- Job: clamps one copper cable, up to 185 mm², onto a copper bar carrying 250 A at 50 Hz.
- Heights count from the bar's underside.
- Bar: 22 wide, 4 thick; the box is threaded over its end.
- Cable: lies on the bar and needs 21 mm of clear height.
- Pressure plate: 22 wide, 3 thick, above the cable.
- Clamp screw: M12 × 28, central, tightened to 10 N m. Backed off fully, it must stay below a lid at 57.5.
- The screw's hollow tip is flared in the plate before the bar goes in, by a punch just under 8 mm across, coming from the bar's side.
- Base: a seat 3.5 below the bar, ribs 28.2 apart, and 21.5 of room along the bar.
- Sixteen sit in a switch that may weigh 5 kg complete, so grams count.
- Volume: 160,000 a year.

The box is a closed ring round one phase. In steel it would carry alternating flux and heat up. Steel would also add 9.9 cm³ × 5.15 g/cm³ × 16 = 0.8 kg to the switch. So it is aluminium, tinned because it meets copper.

Its outline is the same all along the bar, so it is extruded and sawn to 21 mm, then drilled and tapped.

- The window is 28 high: 4 for the bar, 21 for the cable, 3 for the plate. At 22.8 wide it guides bar and plate.
- The roof is 10.5 thick, which gives the M12 screw six turns of thread.
- At 10 N m the screw presses with about 10,000/(0.2 × 12) = 4.2 kN. The two sides, 2.6 thick, carry this at 4,200/(2 × 2.6 × 21) = 38 MPa in direct pull. Bending in the 3.5 mm floor adds to that and is to be tested.
- An 8 mm hole in the floor lets the flaring punch through.

The part in CadQuery (millimetres):

```python
"""Terminal box. Here z counts from the box's own underside, 3.5 below the bar's."""

import cadquery as cq

BAR_W = 22
BOX_W, BOX_H, BOX_L, BOX_BACK, BOX_FRONT = 28, 42, 21, 3.5, 10.5  # opens to 21, for a 185 mm2 cable, IEC 60228
CLAMP_D = 12
PUNCH_HOLE = 8

window = (
    cq.Workplane("XY", origin=(0, 0, BOX_BACK))
    .box(BAR_W + 2 * 0.4, BOX_L, BOX_H - BOX_FRONT - BOX_BACK, centered=(True, True, False))
    .edges("|Y")
    .fillet(0.4)
)

box = (
    cq.Workplane("XY")
    .box(BOX_W, BOX_L, BOX_H, centered=(True, True, False))
    .edges("|Y")
    .fillet(1.5)
    .cut(window)
)
box = box.faces(">Z").workplane(origin=(0, 0, 0)).hole(CLAMP_D, BOX_FRONT)
box = box.faces("<Z").workplane(origin=(0, 0, 0)).hole(PUNCH_HOLE, BOX_BACK)  # for the punch that flares the clamp screw

result = box
```
